This part joins a small drone's propeller to its steel shaft and passes on up to 8.7 mN m and 0.54 N of lift. Taking the top of the bearing tower as zero, the shaft's knurled end, nominally 1.8 mm in diameter, rises to 8.5 mm, and the part must run 0.15 mm clear of the tower without shims. The propeller drops over it from above: the hub's round bore begins at 4.7 and narrows to 4.0 mm at 10.5, then continues as a round that narrows from 3.81 to 3.7 mm, with flats 3.09 apart at its foot and 2.98 at a web at 15.6, through which a 1.4 mm screw reaches down 3.9 mm. Make 800,000 a year.

The 0.15 mm gap comes from a stop, not from a gauge. The bore is blind and 8.35 mm deep, so when its floor meets the shaft's end the lower face stands 0.15 above the tower.

Acetal is tough enough to be pressed over a knurl with a wall of only about 1.1 mm, and it moulds accurately. The bore is 1.78 mm, with a lead-in at its mouth. The outside tapers from 4.1 to 3.9 mm, which is the mould's draft and also guides the hub on.

Above 10.2 mm it becomes a round that tapers from 3.71 to 3.6 mm, with flats 3.01 apart at its foot and 2.9 at its top. These drive the propeller, so the screw only holds it down. At full torque each flat carries about 4 N along the 4.85 mm that it shares with the hub's. The screw's pilot is 1.1 mm and 5.5 deep, which leaves 1.6 mm of solid floor above the shaft.

CAD program (CadQuery, mm):

```python
"""Collar. Its axis is z, upward; the top of the bearing tower is at z = 25.8."""

import math
import cadquery as cq

PIN_DRAFT = 0.6
PILOT_14 = 1.1
TOWER_HIGH = 25.8
GEAR_Z = 6.3
SHAFT_END = 1.8
SHAFT_LENGTH = 28
KNURL_GRIP = 0.02  # a bore under its plain shaft; the knurl's crests stand about 0.1 over that
END_PLAY = 0.3
COLLAR_D, COLLAR_Z, COLLAR_STEP, COLLAR_TOP, COLLAR_FLATS = 4.1, TOWER_HIGH + END_PLAY / 2, 36, 41.4, 2.9


def lean(height, angle=PIN_DRAFT):
    return abs(height) * math.tan(math.radians(angle))


def pin(d, root, tip):
    """A drafted boss that is d across at its tip."""
    return (
        cq.Workplane("XZ")
        .polyline([(0, root), (d / 2 + lean(tip - root), root), (d / 2, tip), (0, tip)])
        .close()
        .revolve(360, (0, 0), (0, 1))
    )


def flatted(d, flats, z0, z1):
    """A round with two flats, which drives the propeller."""
    root, tip = flats / 2 + lean(z1 - z0), flats / 2
    rib = (
        cq.Workplane("YZ")
        .polyline([(-root, z0), (root, z0), (tip, z1), (-tip, z1)])
        .close()
        .extrude(4, both=True)
    )
    return pin(d, z0, z1).intersect(rib)


def make_collar():
    drive = flatted(COLLAR_D - 0.5, COLLAR_FLATS, COLLAR_STEP, COLLAR_TOP).faces(">Z").edges().chamfer(0.25)
    collar = pin(COLLAR_D - 0.2, COLLAR_Z, COLLAR_STEP).union(drive)
    bore = SHAFT_END - KNURL_GRIP  # pressed home, its floor meets the shaft's ground end, which leaves the end play
    collar = collar.faces("<Z").workplane().hole(bore, GEAR_Z + SHAFT_LENGTH - COLLAR_Z)
    collar = collar.faces("<Z").edges(cq.selectors.RadiusNthSelector(0)).chamfer(0.2)
    return collar.faces(">Z").workplane().hole(PILOT_14, 5.5)


result = make_collar()
```
